- Bearing ring that backs the sliding blade of a knife gate valve against line pressure.
- Datum: the sliding face, depths measured away from the blade.
- Blade: flat 95 mm wide, ground stainless. Part open at 16 bar, each side presses with 70 N per mm of edge.
- Housing: round dovetail recess, 98 across at the mouth, which starts 1 mm deep; it widens from 1.4 mm deep to 100.2 at the floor, 2.5 mm deep. The ring enters from the blade side and must stay in without screws.
- A rubber sealing lip, 88 across, is fitted inside the ring afterwards.
- Runs unlubricated in sandy water up to 60 °C.
- 1,500 needed a year.

PTFE-filled phenolic laminate slides dry and does not creep as plain PTFE would. I mill the ring from sheet, so the load lies across the plies.

The bore is 88.2, just clear of the rubber lip, and the outside 97.4. With a 0.2 chamfer at the bore, the blade laps the ring by 3.2 mm a side: 70 / 3.2 gives 22 MPa.

To lock in the dovetail, the back flares to 99.2, wider than the 98 mouth. A 5 mm split lets it in: closing the gap takes 5 / π = 1.6 mm off the diameter, so the flare passes at 97.6 and springs out behind the mouth. Once the lip is fitted, the ring can close by only 0.2 mm before it meets the rubber, which keeps it spread. At 2.5 mm thick it stands 1 mm proud of the housing.

The part in FreeCAD (millimetres):

```python
"""Slide ring. Its sliding face is z = 0. It is split, springs into the body's dovetail and backs the seat ring's lip, which then keeps it spread."""

import FreeCAD as App
import Part
from FreeCAD import Vector

SLIDE_D = 97.4
SLIDE_T = 2.5
SLIDE_BARB = 1.1
SLIDE_EDGE = 0.2
SLIDE_GAP = 5
LIP_D = 88
LIP_PLAY = 0.2


def turned(*points):
    """A solid of revolution about z through (diameter, z) points."""
    corners = [Vector(0, -d / 2, z) for d, z in points]
    profile = Part.Face(Part.makePolygon(corners + corners[:1]))
    return profile.revolve(Vector(0, 0, 0), Vector(0, 0, 1), 360)


bore, foot = LIP_D + LIP_PLAY, SLIDE_D + 2 * (SLIDE_BARB - SLIDE_EDGE)
slide = turned(
    (bore + 2 * SLIDE_EDGE, 0),
    (SLIDE_D - 2 * SLIDE_EDGE, 0),
    (SLIDE_D, SLIDE_EDGE),
    (SLIDE_D, SLIDE_T - SLIDE_BARB),
    (foot, SLIDE_T - SLIDE_EDGE),
    (foot, SLIDE_T),
    (bore, SLIDE_T),
    (bore, SLIDE_EDGE),
)
gap = Part.makeBox(SLIDE_GAP, SLIDE_D, 4 * SLIDE_T, Vector(-SLIDE_GAP / 2, -SLIDE_D, -2 * SLIDE_T))

result = slide.cut(gap)
Part.show(result)
```
